This part holds a lithium pouch cell in a child's robot and helps to contain a fire. Datum: centre of the robot's ball, z out of its face, y up its screen, which leans back 30° from the vertical.

The cell is 50 wide, 10 thick and 53 long with its protection board. It lies flat, centred at y = -51, from z = 31 back to z = -22. Its leads leave the rear end at x = 18. Only one broad face may be held, by 1 mm tape; the other faces, the tabs and the board must stay free, with 1 mm for swelling.

The tray slides in from behind through a window in a deck, 56 wide, from y = -59.1 to -45. A fire-resistant roof covers it at y = -45. The deck's back is at z = 14.5, with 2.9 mm screws at (±32, -51).

Behind the tray, at x = 0 and 10, two leads need holding: four and three wires, each 1.2 thick. 3,000 a year.

Containing a fire decides the material: flame-retardant ABS, moulded as an open box that the roof closes.

The cell is taped to the floor by its lower face. The pocket leaves 0.8 mm at its sides and front, and 4 mm behind the protection board for the leads. The rim stops 0.2 mm under the roof, so the cell keeps its 1 mm to swell. End walls are 1.5 mm thick. A notch 4.5 mm wide lets the leads out at x = 18.

Outside, the box is 55.6 mm wide, 0.2 mm clear of the window on each side. Its front edges are rounded by 2 mm to find the way in. Two ears, 2.5 mm thick, bear on the deck's back and take the screws.

Two clips stand behind the box, with eyes of 2.9 mm that hold a bunch of four wires. Their mouths are 1 mm wide, so each 1.2 mm wire is pressed in singly and stays. Pocket, notch and eyes all open upward, so a single slide in the mould forms them.

The part in CadQuery (millimetres):

```python
"""Battery tray. An open box round the cell, drawn from the brief's datum. Its holes meet the deck's screws one way up only, and its ears bear on the deck's back."""

import cadquery as cq

DRAFT = 1
RIB_DRAFT = 0.5
CORE_ROUND, ROOT_ROUND = 1, 0.6  # the pocket's upright corners, and the edge round its floor
LAND_Z = 17.5  # seat of the display's foam gasket, from which the deck's place follows
CLEAR_D = 3.4
SQUEEZE = 1 / 3  # share of its thickness that the gasket gives, at about 50 kPa
GASKET_T = 1.5
TAPE_T = 1  # double-sided acrylic foam tape
DECK_Z = LAND_Z - GASKET_T * (1 - SQUEEZE)  # the deck's front
TRAY_T = 2  # the deck's thickness
CELL_T = 10
CELL_W = 50
CELL_L = 53
CELL_Y, CELL_Z, CELL_LEAD_X = -51, 31, 18
CELL_PLAY, CELL_SWELL, CELL_LEAD_ROOM = 0.8, 1, 4  # it is taped down by one broad face; nothing touches its other faces, its tabs or its board
BAY_Z, BAY_T, BAY_PLAY = DECK_Z - TRAY_T, 1.5, 0.2  # its tray slides through the deck, under a roof that shuts the fire enclosure
BAY_FRONT, BAY_BACK = CELL_Z + CELL_PLAY + BAY_T, CELL_Z - CELL_L - CELL_LEAD_ROOM - BAY_T
BAY_W, BAY_BOTTOM, BAY_ROUND = 55.6, -58.9, 2
ROOF_Y = CELL_Y + CELL_T / 2 + CELL_SWELL
EAR_X, EAR_W, EAR_H, EAR_T = 32, 8.5, 11, 2.5
LEAD_NOTCH_W = 5
CLIP_XS, CLIP_D, CLIP_W, CLIP_MOUTH, CLIP_H, CLIP_OUT = (0, 10), 2.9, 5.8, 1, 3, 4.5  # the power lead and the battery's lead are pressed in wire by wire


def battery_tray_room():
    """The cell's pocket, the notch for its lead and the eyes of the two clips, open toward +y: what the mould's slide forms."""
    rim, floor = ROOF_Y - BAY_PLAY, CELL_Y - CELL_T / 2 - TAPE_T
    top = rim + 1  # runs out past the rim
    outline = (
        cq.Sketch()
        .rect(BAY_FRONT - BAY_BACK - 2 * BAY_T, CELL_W + 2 * CELL_PLAY)
        .vertices()
        .fillet(CORE_ROUND)
    )
    pocket = (
        cq.Workplane("ZX", origin=(0, floor, (BAY_FRONT + BAY_BACK) / 2))
        .placeSketch(outline)
        .extrude(top - floor, taper=-RIB_DRAFT)
        .faces("<Y")
        .edges()
        .fillet(ROOT_ROUND)
    )
    notch = (
        cq.Workplane("ZX", origin=(CELL_LEAD_X, CELL_Y - 1, BAY_BACK + BAY_T / 2))
        .rect(BAY_T + 1, LEAD_NOTCH_W - 0.5)
        .extrude(top - CELL_Y + 1, taper=-2 * DRAFT)
    )
    clips = cq.Workplane("ZX", origin=(0, rim - CLIP_H, BAY_BACK - CLIP_OUT))
    eyes = clips.pushPoints([(0, x) for x in CLIP_XS]).circle(CLIP_D / 2).extrude(CLIP_H + 1)
    mouth = CLIP_W / 2 + 0.5
    mouths = (
        cq.Workplane("ZX", origin=(0, rim - CLIP_H, BAY_BACK - CLIP_OUT))
        .pushPoints([(-mouth / 2, x) for x in CLIP_XS])
        .rect(mouth, CLIP_MOUTH)
        .extrude(CLIP_H + 1)
    )
    return pocket.union(notch).union(eyes).union(mouths)


rim, room = ROOF_Y - BAY_PLAY, battery_tray_room()

section = (
    cq.Sketch()
    .rect(BAY_W, 2 * (rim - BAY_BOTTOM))
    .vertices()
    .fillet(BAY_ROUND + 0.6)
)
front, back = (
    cq.Workplane("XY", origin=(0, rim, BAY_Z))
    .placeSketch(section)
    .extrude(end - BAY_Z, taper=RIB_DRAFT)
    for end in (BAY_FRONT, BAY_BACK)
)
tray = front.union(back).faces("<Z or >Z").edges().fillet(BAY_ROUND)

ear_plate = (
    cq.Sketch()
    .rect(2 * EAR_X + EAR_W, 2 * EAR_H)
    .vertices()
    .fillet(3)
    .reset()
    .push([(-EAR_X, CELL_Y - rim), (EAR_X, CELL_Y - rim)])
    .circle(CLEAR_D / 2, mode="s")
    .reset()
)
ears = cq.Workplane("XY", origin=(0, rim, BAY_Z)).placeSketch(ear_plate).extrude(-EAR_T)
tray = tray.union(ears)

for x in CLIP_XS:
    clip = (
        cq.Workplane("XY", origin=(x, rim, BAY_BACK))
        .rect(CLIP_W, 2 * CLIP_H)
        .extrude(-CLIP_OUT - CLIP_W / 2, taper=RIB_DRAFT)
    )
    tray = tray.union(clip)

above_rim = cq.Workplane("XY", origin=(0, rim, 0)).box(100, 50, 100, centered=(True, False, True))
result = tray.cut(above_rim).cut(room)
```
